Design the piston rod of a rail clamp's cylinder.

Datum: the piston's face on the rod's outer side.
- The piston is 50 mm long with an 18 mm bore, and is clamped against the rod by an M16 lock nut at 31 kN. Behind it the rod may stand out no more than 25 mm.
- Oil must not leak through the piston's bore.
- Outward, the rod is welded to an eye whose seat, 25 mm wide, lies 252 mm from the datum.
- The rod slides in a 25.1 mm iron bore with a polyurethane seal and wiper. Their lips are 24 mm when free and are pushed on from the piston's end.

The rod pushes 19.6 kN and pulls 14.7 kN, with the pins 490 mm apart at full reach. It works in grit and rain.

Treat the whole 490 mm between pins as 25 mm rod: it buckles at π² × 210,000 × 19,175 / 490² = 165 kN, eight times the push. Bending is no problem, so the small end decides the material. The thread relief is 13 mm across, and 31 kN of clamping makes 234 MPa there. 42CrMo4 takes that with reserve. The clamping force is twice the pull, so the piston cannot work loose.

The rod is turned from bar, welded to its eye with preheat, then hard-chromed against grit and rust.

The piston sits on a 17.94 mm spigot against a shoulder. The thread relief lies inside the piston, so the nut has full thread. A groove 12 mm from the shoulder holds a 2 mm O-ring that seals the bore.

The shoulder starts at 23.5 mm and widens to 25 in a 15° cone. That is below the lips' 24 mm, so they slide on without being cut.

The model, in CadQuery:

```python
"""Rod: z runs from its threaded end toward the eye; the datum, the piston's outer face, lies at z = 74."""

import cadquery as cq
import math

RUNNING = 0.06
EDGE = 0.5
PIN_X = 245
ROD_D = 25
STROKE = 125
EYE_FLAT = 17
BASE_FACE = 22
ROD_THREAD, ROD_PITCH, ROD_THREAD_L, ROD_RELIEF_D, ROD_SPIGOT_D = 16, 2, 30, 13, 18
ROD_LEAD_D, ROD_LEAD_ANGLE = 23.5, 15  # the cone that leads the wiper and the rod seal onto the rod
ROD_LEAD_L = (ROD_D - ROD_LEAD_D) / 2 / math.tan(math.radians(ROD_LEAD_ANGLE))
NUT_SEAT = 24
PISTON_L = 50
ROD_RING_AT = 12
ROD_RING_D = 15
ROD_RING_W = 2.8
ROD_END = BASE_FACE + STROKE
ROD_SHOULDER = NUT_SEAT + PISTON_L
ROD_L = 2 * PIN_X - EYE_FLAT - ROD_END


def ring(bore, outside, middle, width):
    """A ring or groove about z."""
    return (
        cq.Workplane("XY", origin=(0, 0, middle - width / 2))
        .circle(outside / 2)
        .circle(bore / 2)
        .extrude(width)
    )


spigot_r = (ROD_SPIGOT_D - RUNNING) / 2
thread_chamfer = (ROD_THREAD - ROD_RELIEF_D) / 2

rod = (
    cq.Workplane("XZ")
    .polyline([
        (0, 0),
        (ROD_THREAD / 2 - thread_chamfer, 0),
        (ROD_THREAD / 2, thread_chamfer),
        (ROD_THREAD / 2, ROD_THREAD_L),
        (spigot_r - EDGE, ROD_THREAD_L),
        (spigot_r, ROD_THREAD_L + EDGE),
        (spigot_r, ROD_SHOULDER),
        (ROD_LEAD_D / 2, ROD_SHOULDER),
        (ROD_D / 2, ROD_SHOULDER + ROD_LEAD_L),
        (ROD_D / 2, ROD_L),
        (0, ROD_L),
    ])
    .close()
    .revolve(360, (0, 0, 0), (0, 1, 0))
    .cut(ring(ROD_RELIEF_D, ROD_D, ROD_THREAD_L - ROD_PITCH, 2 * ROD_PITCH))
    .cut(ring(ROD_RING_D, ROD_D, ROD_SHOULDER - ROD_RING_AT, ROD_RING_W))
)

result = rod
```
